Inside a robot's wrist, a bevel gear drives the tool-roll reducer through this shaft. Positions start at the point where the two gear axes cross.

The gear has a 6 mm bore, which runs from 5.7 mm to the gear's end at 16.5 mm; two M3 set screws in its hub, at right angles, lie at 12.5 mm. Next come a 1.5 mm shim, a bearing from 18 to 23 mm, a second bearing from 30.5 to 35.5 mm, another 1.5 mm shim, and the reducer's wave generator from 37 to 47 mm. Both bearings have 6 mm bores; the generator's 6 mm bore has a flat 2.57 mm from the axis.

The gear pushes the shaft toward the reducer. Speed is up to 6000 rpm, peak torque 0.34 N m, in grease. The generator must not shift. One thousand a year are wanted.

The shaft is turned from stainless 303; its two flats and end thread are milled, and the journals ground for a tight fit in the bearings' inner rings.

It is 6 mm thick almost throughout, with one 8 mm collar from 23 to 30.5 mm. The collar fills the space between the bearings, so each inner ring has a shoulder. The gear's push goes through its shim into the first bearing, so it doesn't hang on the set screws.

On the gear's end, a 6 mm long flat takes one set screw, which stops the gear from turning. The second screw bears on the round side.

The other end has a flat 2.55 mm from the axis for the generator and an M3 thread, 8 mm deep. The shaft ends at 46.7 mm, 0.3 mm inside the generator's face. A screw and washer can therefore clamp generator, shim and bearing hard against the collar.

The model, in build123d:

```python
"""J6 gear shaft."""

import math
from collections import namedtuple
from build123d import *

FRONT = (1, 0, 0)
LEFT = (0, 1, 0)
UP = (0, 0, 1)
LEAD_IN = 0.5
PITCH = {3: 0.5, 4: 0.7, 5: 0.8, 6: 1, 8: 1.25, 10: 1.5}
TAP_DRILL = {3: 2.5, 4: 3.3, 5: 4.2, 6: 5, 8: 6.8, 10: 8.5}
DRILL_POINT = 0.3  # of the diameter
BEARINGS = {"6807": (35, 47, 7), "6805": (25, 37, 7), "6810": (50, 65, 7), "6706": (30, 37, 4), "686": (6, 13, 5), "MR126": (6, 12, 4), "695": (5, 13, 4)}
JOURNAL_GRIP = 0.005
J6_FACE = 35
WRIST_SHAFT = 6
SHIM = 1.5
MITRE_BACK = 16.5
MITRE_SCREW = 12.5


def upward(face):
    return face if face.normal_at().Z > 0 else -face


def polygon(points, radius=0, inset=0):
    area = sum(a[0] * b[1] - a[1] * b[0] for a, b in zip(points, points[1:] + points[:1]))
    points = [Vector(*p) for p in (points if area > 0 else points[::-1])]
    inward = [Vector(UP).cross(b - a).normalized() for a, b in zip(points, points[1:] + points[:1])]
    with BuildSketch() as sketch:
        Polygon(*[p + (inward[k - 1] + inward[k]) * inset / (1 + inward[k - 1].dot(inward[k])) for k, p in enumerate(points)], align=None)
    face = upward(sketch.face())
    return upward(face.fillet_2d(radius, face.vertices())) if radius else face


def oblong(u0, u1, v0, v1, radius=0):
    return polygon([(u0, v0), (u1, v0), (u1, v1), (u0, v1)], radius)


SKETCH_PLANES = {"x": (Plane.YZ, 1), "y": (Plane.XZ, -1), "z": (Plane.XY, 1)}
CUT = Mode.SUBTRACT


def placed(face, axis, level):
    plane, sense = SKETCH_PLANES[axis]
    return face.moved(plane.offset(sense * level).location)


def pad(face, axis, start, end, mode=Mode.ADD):
    """Extrudes a sketch along an axis, from one level to another."""
    way = Vector({"x": FRONT, "y": LEFT, "z": UP}[axis]) * math.copysign(1, end - start)
    extrude(placed(face, axis, start), abs(end - start), dir=way, mode=mode)


def turned(profile, mode=Mode.ADD):
    """Revolves a profile of (diameter, z) about Z."""
    revolve(Face(Wire.make_polygon([(d / 2, 0, z) for d, z in profile])), Axis.Z, mode=mode)


Holes = namedtuple("Holes", "name kind d depth way points above", defaults=(0,))


def drilled_depth(holes):
    return holes.depth + {"tap": 1.6 * PITCH.get(holes.d, 0), "ream": 0.7}.get(holes.kind, 0)


def drill_size(holes):
    return TAP_DRILL[holes.d] if holes.kind == "tap" else round(holes.d - 0.1, 1) if holes.kind == "ream" else holes.d


def hole_profile(holes):
    d, depth, core, deep = holes.d, holes.depth, drill_size(holes), drilled_depth(holes)
    if holes.kind == "seat":
        return [(0, 0), (d + 2 * LEAD_IN, 0), (d, -LEAD_IN), (d, -depth), (0, -depth)]
    wall = [(0, holes.above), (d, holes.above), (d, -(depth if holes.kind == "tap" else deep))]
    if holes.kind == "sink":
        return wall + [(0, -depth)]
    return wall + [(core, -depth), (core, -deep)] * (holes.kind == "tap") + [(0, -deep - DRILL_POINT * core)]


def bore(table):
    tools = []
    for holes in table:
        tool = Solid.revolve(Face(Wire.make_polygon([(d / 2, 0, z) for d, z in hole_profile(holes)])), 360, Axis.Z)
        tools += [tool.moved(Plane(point, z_dir=holes.way).location) for point in holes.points]
    if tools:
        add(tools, mode=CUT)


def journal(size):
    return BEARINGS[size][0] + JOURNAL_GRIP


def lathe_piece(shape, holes=()):
    outside, inside = shape
    with BuildPart() as piece:
        turned(outside + (inside[::-1] or [(0, outside[-1][1]), (0, outside[0][1])]))
        bore(holes)
    return piece.part


GENERATOR_HUB = (2, 12)  # from the flat reducer's face
GEAR_BEARING = MITRE_BACK + SHIM
SPACER_AT = GEAR_BEARING + BEARINGS["686"][2]  # the collar starts here; a shoulder in the housing, between the bearings' outer rings, takes the gear's thrust
PINION_BEARINGS = (GEAR_BEARING, J6_FACE + GENERATOR_HUB[0] - SHIM - BEARINGS["686"][2])
MITRE_TIP, SHAFT_COLLAR, CLAMP_GAP, WRIST_FLAT = 5.5, 8, 0.3, 2.55
WRIST_JOURNAL = journal("686")
MITRE_FLAT = (MITRE_SCREW - 3, MITRE_SCREW + 3)
PINION_END = J6_FACE + GENERATOR_HUB[1] - CLAMP_GAP
PINION_FLATS = [MITRE_FLAT, (J6_FACE + GENERATOR_HUB[0] - 0.5, PINION_END + 1)]
GEAR_END = [(WRIST_SHAFT - 0.6, MITRE_TIP), (WRIST_JOURNAL, MITRE_TIP + 0.3)]
PINION_SHAFT = (GEAR_END + [(WRIST_JOURNAL, SPACER_AT), (SHAFT_COLLAR, SPACER_AT), (SHAFT_COLLAR, PINION_BEARINGS[1]), (WRIST_JOURNAL, PINION_BEARINGS[1]),
                            (WRIST_JOURNAL, PINION_END - 0.3), (WRIST_SHAFT - 0.6, PINION_END)], [])
PINION_HOLES = [Holes("end thread", "tap", 3, 8, UP, [(0, 0, PINION_END)])]
shape = PINION_SHAFT
flats = PINION_FLATS
holes = PINION_HOLES

with BuildPart() as shaft:
    add(lathe_piece(shape, holes))
    for start, end in flats:
        pad(oblong(WRIST_FLAT, 5, -5, 5), "z", start, end, CUT)

result = shaft.part
```
